- Carries one front castor of an indoor robot over a hole in its floor plate.
- Datum: the floor plate's top face and the hole's centre. The plate is steel, 6.35 mm thick; the hole is 102 mm across.
- On one side only about 13 mm of floor is left between hole and plate edge. At right angles to that there is floor enough.
- The castor's stem has a shoulder 34 mm across, which must bear 29.65 mm above the datum. An M10 thread rises 20 mm from it and takes a lock nut 11.4 mm high.
- The castor swivels right round, with a trail of 18 mm from the stem's axis to the wheels' axle. Its wheels sweep a circle of about 48 mm radius, up to 12 mm above the datum.
- Load: 500 N upward when standing, twice that as a shock.
- The castor must come off for replacement.
- 100 a year.

The narrow side of the floor can't take screws, so the piece is a strip that spans the hole the other way and stands on two feet. It is laser-cut from 4.76 mm S355 and bent four times to a 7 mm inner radius.

The legs' inner faces are 104 mm apart, which leaves about 4 mm beside the sweeping wheels. The top's underside lies 29.65 mm above the floor, so the stem's shoulder bears directly on it. Through an 11 mm hole the M10 thread passes 4.76 mm of steel and still fills the lock nut.

The strip is 50 mm wide. As a simple beam, 1,000 N in the middle gives 1,000 × 109 / 4 = 27 N m. When the castor trails along the strip, its 18 mm of trail add 1,000 × 18 / 2 = 9 N m, which makes 36 N m. Across the hole 39 mm of width remains, so the stress is about 246 MPa, roughly 70% of S355's yield.

Each foot has two 5.5 mm holes, 28 mm apart and 72 mm from the centre, clear of the bend. Four M5 screws into the floor let bridge and castor come off together.

The model, in build123d:

```python
"""Castor bridge. z counts from the ground: the datum, the floor plate's top face, lies at z = 38.35."""

import math
from build123d import *

X, Y, Z = Vector(1, 0, 0), Vector(0, 1, 0), Vector(0, 0, 1)


def sin(angle):
    return math.sin(math.radians(angle))


def tan(angle):
    return math.tan(math.radians(angle))


def facing(point, way):
    """A place whose z points along way."""
    way = Vector(way).normalized()
    return Location(Plane(point, x_dir=Y.cross(way) if abs(way.Y) < 0.9 else X - way * way.X, z_dir=way))


def corners(a, b):
    return [(i * a, j * b) for i in (1, -1) for j in (1, -1)]


PLATE = 6.35
HEAVY_SHEET = 4.76
FLOOR_Z = 32
FLOOR_TOP = FLOOR_Z + PLATE
CASTOR_HIGH = 68
BRIDGE = [(x, z + HEAVY_SHEET / 2) for x, z in ((-82, FLOOR_TOP), (-54.5, FLOOR_TOP), (-54.5, CASTOR_HIGH), (54.5, CASTOR_HIGH), (54.5, FLOOR_TOP), (82, FLOOR_TOP))]
BRIDGE_W, BRIDGE_BEND, BRIDGE_BOLTS = 50, 7, corners(72, 14)
HIGH = (Align.CENTER, Align.CENTER, Align.MAX)
CLEAR = {2: 2.4, 2.5: 2.9, 3: 3.4, 4: 4.5, 5: 5.5, 6: 6.6, 8: 9, 10: 11}
CUT = Mode.SUBTRACT


def on_z(z, points, way=1):
    return [facing((x, y, z), Z * way) for x, y in points]


def drill(places, d, depth):
    with Locations(*places):
        Cylinder(d / 2, depth, align=HIGH, mode=CUT)


def flat(edges):
    """The face within edges, looking up."""
    face = Face(Wire(edges))
    return face if face.normal_at().Z > 0 else Face(Wire([edge.reversed(reconstruct=True) for edge in edges[::-1]]))


def rounded(points, radius):
    """A polygon with round corners; a point's third number is its own radius."""
    edges, ends = [], []
    for before, here, after in zip([points[-1], *points], points, [*points[1:], points[0]]):
        r, at = here[2] if len(here) > 2 else radius, Vector(here[:2])
        back, on = (Vector(before[:2]) - at).normalized(), (Vector(after[:2]) - at).normalized()
        half = back.get_angle(on) / 2
        ends.append((at + back * (r / tan(half)), at + on * (r / tan(half))))
        if r:
            edges.append(Edge.make_three_point_arc(ends[-1][0], at + (back + on).normalized() * (r / sin(half) - r), ends[-1][1]))
    edges += [Edge.make_line(a[1], b[0]) for a, b in zip(ends, [*ends[1:], ends[0]]) if (a[1] - b[0]).length > 1e-4]
    return flat(edges)


def across_y(y, face, mode=Mode.ADD):
    """Extrudes a face drawn in (x, z) between two limits of y."""
    extrude(Plane.XZ.offset(-min(y)) * face, abs(y[1] - y[0]), dir=Y, mode=mode)


def folded(line, thick, width, radius):
    """A strip across y, bent along its middle line in (x, z) to an inner radius."""
    points, sides = [Vector(p) for p in line], ([], [])
    ways = [(q - p).normalized() for p, q in zip(points, points[1:])]
    for here, a, b in zip(points, [ways[0], *ways], [*ways, ways[-1]]):
        shift, turn = (a + b).cross(Z) * (thick / 2 / (1 + a.dot(b))), a.cross(b).Z
        for side, way in zip(sides, (1, -1)):
            side.append((*tuple(here + shift * way)[:2], 0 if not turn else radius + thick * (turn * way > 0)))
    across_y((-width / 2, width / 2), rounded(sides[0] + sides[1][::-1], 0))


with BuildPart() as bridge:
    folded(BRIDGE, HEAVY_SHEET, BRIDGE_W, BRIDGE_BEND)
    drill(on_z(FLOOR_TOP + HEAVY_SHEET, BRIDGE_BOLTS), CLEAR[5], HEAVY_SHEET)
    drill([Pos(0, 0, CASTOR_HIGH + HEAVY_SHEET)], CLEAR[10], HEAVY_SHEET)

result = bridge.part
```
